This is the right-hand support of a connector panel above a robot's elbow, and it also takes the pull of the cables there. Take the origin on the elbow axis at the arm frame's top face, x toward the tool: M4 posts stand at x = −6 and 40, 55 mm to the right, while the panel, 1.9 mm thick, has its upper face 135.5 mm up at x = −7.5, rises 8.5° toward the tool, and is screwed on 34.5 mm right of the middle at 8, 28, 60 and 80 mm along its slope. A 21 mm cable bundle comes down square to the panel at its zero point and must be held just below it, a 10.5 mm bundle runs along x at x = 60, 97 mm up, against the leg's inner side 44 mm from the middle, and 1,000 legs are needed a year.

The leg joins a level frame to a sloping panel and must resist tugs on the cables. Laser-cut steel DC01, 1.9 mm thick, bent and zinc plated, does this in one piece.

An upright web stands 44 mm from the middle. Its foot turns outward over the two posts, and its top flange turns inward under the panel. The upper bend line slopes by 8.5°; the bends themselves are all square. The top flange has four 5.4 mm holes for clinch nuts, because no spanner reaches under the panel once it is on.

From the web's rear edge a wing, 28 mm high, turns in behind the large bundle. Two pairs of slots, 23.3 mm apart, take 4.8 mm cable ties, so a pull ends at the wing and not at the plugs. A third pair in the web ties the small bundle. The web also has a 30 by 40 mm window and four 4.2 mm holes.

The part in CadQuery (millimetres):

```python
"""Right harness leg. The origin lies on the elbow axis, 3 mm under the arm frame's top face, and y points to the left."""

import math
import cadquery as cq

SHEET, SHEET_BEND = 1.9, 1.9  # 14 gauge steel, inner bend radius
CLINCH_HOLE, STANDOFF_HOLE = 5.4, 4.2
TIE_W = 4.8
TIE_T = 1.3
TIE_PLAY = 1
FRAME_TOP = 3
LEG_POST_Y = 55
LEG_POSTS_X = (-6, 40)
DECK_X, DECK_Z, DECK_TILT = -7.5, 138.5, 8.5
DECK_HOLE, DECK_SCREW_Y, COVER_SCREWS_U, DECK_SCREWS_U = 5, 34.5, (8, 80), (28, 60)
LEG_Y, LEG_FOOT, LEG_FLANGE, LEG_MARGIN = 44, 61, 27.5, 8
LEG_WINDOW = (20, 42, 30, 40)  # middle and size
WING_TOP, WING_BOTTOM, WING_END, WING_TIES = -13, -41, 17, (-21, -32)  # the wing behind the large bundle, measured from the panel's zero point
LEAD_TIE_AT, LEAD_BUNDLE_D = (60, 100), 10.5  # the small bundle, which is tied to the web
BRAKE_BOARD_AT = (26, 92)
BRAKE_BOARD_HOLES = [(u, v) for u in (-21, 21) for v in (-13, 13)]
LEG_STANDOFFS = [(BRAKE_BOARD_AT[0] + u, BRAKE_BOARD_AT[1] + v) for u, v in BRAKE_BOARD_HOLES]
BUNDLE_D = 21
DECK = cq.Location((DECK_X, 0, DECK_Z), (0, 1, 0), -DECK_TILT)


def on_deck(body):
    """Moves a body from the deck's own frame to its place."""
    return body.newObject([shape.moved(DECK) for shape in body.vals()])


def tie_slots(workplane, bundle):
    """The two slots by which a tie takes a bundle that runs along the workplane's y."""
    return workplane.rarray(bundle + TIE_T + TIE_PLAY, 1, 2, 1).rect(TIE_T + TIE_PLAY, TIE_W + TIE_PLAY)


def bent_edge(workplane, corner, web, flange):
    """The section of one bend from its outer corner: to the end of the flange along x, and to the bend's end along y, the way of web."""
    (x, y), way, r = corner, math.copysign(1, flange - corner[0]), SHEET_BEND + SHEET
    middle = lambda radius: (x + way * (r - radius * math.sqrt(0.5)), y + web * (r - radius * math.sqrt(0.5)))
    return (
        workplane.moveTo(x + way * r, y + web * SHEET)
        .lineTo(flange, y + web * SHEET)
        .lineTo(flange, y)
        .lineTo(x + way * r, y)
        .threePointArc(middle(r), (x, y + web * r))
        .lineTo(x + way * SHEET, y + web * r)
        .threePointArc(middle(SHEET_BEND), (x + way * r, y + web * SHEET))
        .close()
    )


LEG_FOOT_X = (LEG_POSTS_X[0] - LEG_MARGIN, LEG_POSTS_X[1] + LEG_MARGIN)
LEG_TOP_U = (COVER_SCREWS_U[0] - LEG_MARGIN, COVER_SCREWS_U[1] + LEG_MARGIN)


def leg_web():
    """The corners of the leg's web between its two bends, as (x, z)."""
    r = SHEET_BEND + SHEET
    top = lambda u, down: (DECK * cq.Location((u, 0, -SHEET - r - down))).toTuple()[0][::2]
    return [(LEG_FOOT_X[0], FRAME_TOP + r), (LEG_FOOT_X[1], FRAME_TOP + r), (LEG_FOOT_X[1], FRAME_TOP + r + LEG_MARGIN), top(LEG_TOP_U[1], LEG_MARGIN),
            top(LEG_TOP_U[1], 0), top(LEG_TOP_U[0], 0), top(LEG_TOP_U[0], LEG_MARGIN), (LEG_FOOT_X[0], FRAME_TOP + r + LEG_MARGIN)]


def make_left_harness_leg():
    web = (
        cq.Workplane("XZ", origin=(0, LEG_Y + SHEET, 0))
        .polyline(leg_web()).close()
        .pushPoints(LEG_STANDOFFS).circle(STANDOFF_HOLE / 2)
        .extrude(SHEET)
    )
    window = (
        cq.Workplane("XZ", origin=(0, LEG_Y + SHEET, 0))
        .center(*LEG_WINDOW[:2]).rect(*LEG_WINDOW[2:])
        .extrude(SHEET)
        .edges("|Y").fillet(10)
    )
    foot = bent_edge(
        cq.Workplane("YZ", origin=(LEG_FOOT_X[0], 0, 0)), (LEG_Y, FRAME_TOP), 1, LEG_FOOT
    ).extrude(LEG_FOOT_X[1] - LEG_FOOT_X[0])
    flange = bent_edge(
        cq.Workplane("YZ", origin=(LEG_TOP_U[0], 0, 0)), (LEG_Y + SHEET, -SHEET), -1, LEG_FLANGE
    ).extrude(LEG_TOP_U[1] - LEG_TOP_U[0])
    post_holes = (
        cq.Workplane("XY", origin=(0, 0, FRAME_TOP))
        .pushPoints([(x, LEG_POST_Y) for x in LEG_POSTS_X])
        .circle(DECK_HOLE / 2).extrude(SHEET)
    )
    clinch_holes = (
        cq.Workplane("XY", origin=(0, 0, -2 * SHEET))
        .pushPoints([(u, DECK_SCREW_Y) for u in COVER_SCREWS_U + DECK_SCREWS_U])
        .circle(CLINCH_HOLE / 2).extrude(SHEET)
    )
    return web.cut(window).union(foot).union(on_deck(flange)).cut(post_holes).cut(on_deck(clinch_holes))


leg = make_left_harness_leg().mirror("XZ")

wing_bend = bent_edge(
    cq.Workplane("XY", origin=(0, 0, WING_BOTTOM)), (-BUNDLE_D / 2 - SHEET, -LEG_Y - SHEET), 1, LEG_MARGIN
).extrude(WING_TOP - WING_BOTTOM)
wing = cq.Workplane("XY").box(
    SHEET, WING_END + LEG_Y - SHEET_BEND, WING_TOP - WING_BOTTOM, centered=False
).translate((-BUNDLE_D / 2 - SHEET, -LEG_Y + SHEET_BEND, WING_BOTTOM))
leg = leg.union(on_deck(wing_bend.union(wing)))

for z in WING_TIES:
    slots = tie_slots(cq.Workplane("YZ", origin=(0, 0, z)), BUNDLE_D).extrude(BUNDLE_D, both=True)
    leg = leg.cut(on_deck(slots))

lead_tie = cq.Plane(origin=(LEAD_TIE_AT[0], -LEG_Y, LEAD_TIE_AT[1]), xDir=(0, 0, 1), normal=(0, -1, 0))
leg = leg.cut(tie_slots(cq.Workplane(lead_tie), LEAD_BUNDLE_D).extrude(SHEET, both=True))

result = leg
```
